- Left half of a bench instrument's wet top. It carries a rinse cup (0.5 kg full) and a storage beaker, and sheds spills of dilute acids, alkalis and brine.
- Datum: x from the instrument's middle, y back from the bottom edge of its front cover, z up from the bench, in mm. Top face at z 182.
- Room: x -220 to -25.7, y 60.3 to 391, with foam tape 1 thick in the front, rear and right-hand gaps.
- M4 nuts below at x/y -122/71.5, -185/381, -35/381, and at x -208.5, y 110, 235 and 360. Screw heads must lie flush.
- A lift frame rises through it: x -161 to -91, y 196 to 267. Its column cover, 76 wide (x -164 to -88), stands on foam on the deck.
- Cup flange: four M3 screws from above, 78 x 71 apart about -72.8/102.
- Beaker holder: four M3 screws from below, 58 x 50 apart about -164.2/109.
- M12 tube gland at -98/154.
- Mains wiring lies below, so the plate must be earthed: a bought aluminium tab, 6.3 x 0.8, is welded to its underside at -180/235 for the earth lead.
- At most 0.8 kg. 150 a year.

The top must be flat, light and free of rust. A 3.42 mm aluminium plate weighs about 0.54 kg; steel of that thickness would weigh almost 1.6 and miss the limit. It is laser-cut, drilled and powder-coated, with no folds. The earth tab, which the program doesn't draw, is welded on before the coating and masked, since paint under the screw heads can insulate the plate.

The screws settle the thickness. An M4 countersink goes 2.2 mm deep and leaves 1.2 mm of metal below it. The cup's four M3 screws find six turns of thread in the plate itself, so no nuts are needed under a wet place.

The plate ends 0.7 mm short of the front cover and the rear edge, which squeezes the 1 mm tape. Its corners have a radius of 1 mm.

The opening for the frame is 72 mm wide. That clears the frame by 1 mm a side and leaves 2 mm of deck under each side of the column for its foam. The beaker holder's holes are plain 3.4 mm, and the gland's is 12.3.

The part in build123d (millimetres):

```python
"""Cup deck."""

import math
from build123d import *

UP = (0, 0, 1)
DOWN = (0, 0, -1)
RIGHT = (1, 0, 0)
BACK = (0, 1, 0)
HANGING = (Align.CENTER, Align.CENTER, Align.MAX)


def place(x, y, z, way=UP):
    """The seat of a screw or fitting; its head points along way."""
    return Plane((x, y, z), x_dir=BACK if way[0] else RIGHT, z_dir=way).location


def polar(r, angle, x=0, y=0):
    return x + r * math.cos(math.radians(angle)), y + r * math.sin(math.radians(angle))


def corners(dx, dy, x=0, y=0):
    return [(x + i * dx / 2, y + j * dy / 2) for i in (-1, 1) for j in (-1, 1)]


DECK_T = 3.42
CLEAR = {3: 3.4, 4: 4.5}
WIDTH, DEPTH, TOP = 440, 391, 182
UNDER_DECK = TOP - DECK_T
DECK_SEAM = -26
DECK_FRONT = 61
DECK_GAP = 0.7
DECK_R = 1
CUP_DECK_X = (-WIDTH / 2, DECK_SEAM - DECK_GAP / 2)
LEDGE_SCREW_X = WIDTH / 2 - 11.5
LEDGE_SCREW_Y = (110, 235, 360)
LEDGE_HOLES = {side: [(side * LEDGE_SCREW_X, y) for y in LEDGE_SCREW_Y] for side in (-1, 1)}
CUP_DECK_HOLES = [(-122, DECK_FRONT + 10.5), (-185, DEPTH - 10), (DECK_SEAM - 9, DEPTH - 10)]
TUBE_GLAND = 12
AIR_WAY = (-98, 154)
SHAFT_X = -109
SHAFT_Y = 230
REACH = 133
PARK = -114.5
UNIT = Pos(SHAFT_X, SHAFT_Y)
FRAME_X = (-52, 18)
FRAME_Y = (27, 37)
BLOCK_FRONT = -34
RINSE = -74.2  # the arm's direction over the rinse cup
CUP_X, CUP_Y = polar(REACH, RINSE, SHAFT_X, SHAFT_Y)
CUP = Pos(CUP_X, CUP_Y)
CUP_FLANGE, CUP_FLANGE_HOLES = (88, 82, 5), corners(78, 71)
STORAGE = Pos(*polar(REACH, PARK, SHAFT_X, SHAFT_Y), TOP)
STORAGE_JAWS, STORAGE_HOLES = [STORAGE * Rot(0, 0, angle) for angle in (0, 180)], [(-29, -25), (29, -25)]


def drill(places, d, depth, start=0):
    """Holes that go in against each place's z, from start below it."""
    with Locations(*[p * Pos(0, 0, -start) for p in places]):
        Cylinder(d / 2, depth, align=HANGING, mode=Mode.SUBTRACT)


def countersink(places, d, depth):
    """For ISO 10642 heads."""
    drill(places, CLEAR[d], depth)
    with Locations(*places):
        Cone(0, 1.12 * d, 1.12 * d, align=HANGING, mode=Mode.SUBTRACT)


def on(z, points, way=UP):
    return [place(x, y, z, way) for x, y in points]


def rounded(x0, x1, y0, y1, r):
    with BuildSketch(mode=Mode.PRIVATE) as outline:
        with Locations(((x0 + x1) / 2, (y0 + y1) / 2)):
            RectangleRounded(x1 - x0, y1 - y0, r)
    return outline.sketch


CUP_FLANGE_SCREWS = [CUP * p for p in on(TOP + CUP_FLANGE[2], CUP_FLANGE_HOLES)]
STORAGE_SCREWS = [jaw * p for jaw in STORAGE_JAWS for p in on(-DECK_T, STORAGE_HOLES, DOWN)]


def deck_outline(xs, beyond=0):
    return rounded(xs[0] - beyond, xs[1] + beyond, DECK_FRONT - beyond, DEPTH - DECK_GAP + beyond, DECK_R + beyond)


def deck(xs, holes):
    extrude(Pos(0, 0, UNDER_DECK) * deck_outline(xs), amount=DECK_T)
    countersink(on(TOP, holes), 4, DECK_T)


def column_opening(back):
    return rounded(FRAME_X[0] - 1, FRAME_X[1] + 1, BLOCK_FRONT - 1, back, 1)


with BuildPart() as plate:
    deck(CUP_DECK_X, CUP_DECK_HOLES + LEDGE_HOLES[-1])
    extrude(UNIT * Pos(0, 0, UNDER_DECK) * column_opening(FRAME_Y[1] + 0.5), amount=DECK_T, mode=Mode.SUBTRACT)
    drill(CUP_FLANGE_SCREWS, 3, 10)
    drill(STORAGE_SCREWS, CLEAR[3], DECK_T)
    drill(on(TOP, [AIR_WAY]), TUBE_GLAND + 0.3, DECK_T)

result = plate.part
```
